- Many of these stand upright on a machine's backing doors. Sheet panels lie against them while they are drilled, and toggle clamps hook into them.
- Panel face to door plate: 12 mm, set by other pads.
- Clamp foot: a 6.4 mm neck under a round head of 12.8 mm diameter, 4 mm thick, with two flats 6.6 mm apart. It goes in from the front at any height, is turned a quarter, and pulls with 1,000 N. The clamp's neck reaches 3 mm down to the head.
- Clamping range: 200 to 1,450 mm above the door's lower edge. Free height: 40 to 1,650 mm.
- Free width at each place: 24 mm.
- Chips, oil mist, panels sliding over it.
- 22 per machine, 880 a year.

The clamp can sit at any height, so the strip needs the same slot along its whole length. That makes it an extrusion. At 880 pieces of 1.41 m, some 1,240 m a year, its own die is worthwhile. The alloy is 6063-T6, anodised against wear.

The section is 20 x 11 mm. The slot's mouth is 7 mm wide and lets the 6.6 mm flats through. Behind 2.7 mm lips it widens to 13 mm and is 4.8 mm deep, which is wide and deep enough for the 12.8 x 4 mm head. The clamp's neck is 3 mm long: lips of 3 mm would leave it no play, and one that came out 0.1 mm too thick would keep the head from turning. At 2.7 mm they leave 0.3 mm for the extrusion's tolerance and the anodising.

Each lip takes 500 N about 1.5 mm from its root. Counting only the 6.6 mm under the head, the stress is 500 x 1.5 / (6.6 x 2.7² / 6) = 94 MPa, well below the alloy's yield.

A 3.5 mm floor is left behind the slot, with a plain back for bonding. A strip that filled the whole 12 mm between panel and door plate would be pushed 1 mm out past the other pads by a 1 mm layer of adhesive. At 11 mm thick, the strip leaves room for that layer, and its face lies level with the pads. At 1,410 mm the strip covers the clamping range with 160 mm to spare.

CAD program (CadQuery, mm):

```python
"""Backing strip. The origin is at its own lower end, in the middle of its front face; y runs toward the door plate, z up."""

import cadquery as cq

STRIP_T = 11  # and 1 mm of adhesive behind it
STRIP_W = 20
STRIP_L = 1410
STRIP_SLOT = (7, 2.7, 13, 4.8)  # mouth and lip, width and depth of the T-slot; the clamp's neck is 3 mm long

mouth, lip, width, depth = STRIP_SLOT

result = (
    cq.Workplane("XY")
    .moveTo(0, STRIP_T)
    .lineTo(STRIP_W / 2, STRIP_T)
    .lineTo(STRIP_W / 2, 0)
    .lineTo(mouth / 2, 0)
    .lineTo(mouth / 2, lip)
    .lineTo(width / 2, lip)
    .lineTo(width / 2, lip + depth)
    .lineTo(0, lip + depth)
    .close()
    .extrude(STRIP_L)
    .mirror("YZ", union=True)
)
```
